The right-hand drive motor of a pool cleaner needs a mount inside its dry, sealed box. Datum: the motor's front face and axis; "inward" is toward the motor's body, in mm.
- Motor: 36 across, pilot 18, four M3 holes on a 28 circle at 45°. The pilot also passes into a close bore in the box's wall, 5.5 in front of the face.
- Box posts: tops 24 below the axis, for 2.9 mm screws 12 inward of the face, at 25.75 and 37.75 ahead of the axis toward the machine's front. The screws are driven from above.
- Room: 47 toward the machine's front and 20 toward its rear from the axis; 32 above it.
- The motor is screwed to the mount first, then both are lowered in and moved outward.
- Torque: 1.2 N m rated, about 2.2 peak, both ways.
- 60,000 a year.

With the pilot held in the box's wall, the mount mainly stops the motor from turning. At 2.2 N m the two foot screws, about 32 mm from the axis, share 69 N.

A plain angle does this: an upright plate against the motor's face and a foot turned inward under it. It's stamped from 1.5 mm galvanised strip in a progressive die, which is cheap at 60,000 a year, and zinc is enough in a dry box. The foot screws lie 12 mm from the face, so the bend sees 69 x 12 = 830 N mm; if only 30 mm of its length works, that is 74 MPa, well within mild steel.

The bracket is 62.5 mm long, 43 above the foot's underside, with a 20 mm foot. The inside bend radius equals the thickness. The 18.2 mm centre hole fits the pilot, with 3.4 mm holes for the M3 screws. Both foot screws stand clear of the motor's can, so a driver reaches them from above.

CAD program (CadQuery, mm):

```python
"""Right motor bracket."""

import cadquery as cq

SMALL_HOLE = 3.3
WHEELBASE = 286
AXLE_Z = 70
MODULE = 1.5
RING_TEETH = 76
DRIVE_TEETH = 17
DRIVE_Y = WHEELBASE / 2 - MODULE * (RING_TEETH - DRIVE_TEETH) / 2
GEARMOTOR_X = 112
GEARMOTOR_PCD = 28
GEARMOTOR_PILOT = 18
BRACKET_T, BRACKET_FOOT, BRACKET_LEG, BRACKET_HIGH, BRACKET_FRONT, BRACKET_REAR = 1.5, 46, 20, 19, 54, 116.5
BRACKET_SCREWS = [(100, 61), (100, 73)]


def make_left_motor_bracket():
    """Left hand; x = 0 is the face on the gearmotor, z = 0 its foot's underside. y runs to the machine's rear; the motor's axis is at y = 98.75, z = 24."""
    t, high = BRACKET_T, AXLE_Z - BRACKET_FOOT
    bracket = (
        cq.Workplane("XZ", origin=(0, BRACKET_FRONT, 0))
        .moveTo(-BRACKET_LEG, 0)
        .lineTo(-t, 0)
        .tangentArcPoint((t, 2 * t), relative=False)
        .lineTo(t, high + BRACKET_HIGH)
        .lineTo(0, high + BRACKET_HIGH)
        .lineTo(0, 2 * t)
        .tangentArcPoint((-t, t), relative=False)
        .lineTo(-BRACKET_LEG, t)
        .close()
        .extrude(BRACKET_FRONT - BRACKET_REAR)
        .edges("(|X and >Z) or (|Z and <X)")
        .fillet(2)
    )
    motor_holes = (
        cq.Workplane("YZ", origin=(0, DRIVE_Y, high))
        .circle(GEARMOTOR_PILOT / 2 + 0.1)
        .polarArray(GEARMOTOR_PCD / 2, 45, 360, 4)
        .circle(1.7)
        .extrude(t)
    )
    screw_holes = (
        cq.Workplane("XY")
        .pushPoints([(x - GEARMOTOR_X, y) for x, y in BRACKET_SCREWS])
        .circle(SMALL_HOLE / 2)
        .extrude(t)
    )
    return bracket.cut(motor_holes).cut(screw_holes)


result = make_left_motor_bracket().mirror("YZ")
```
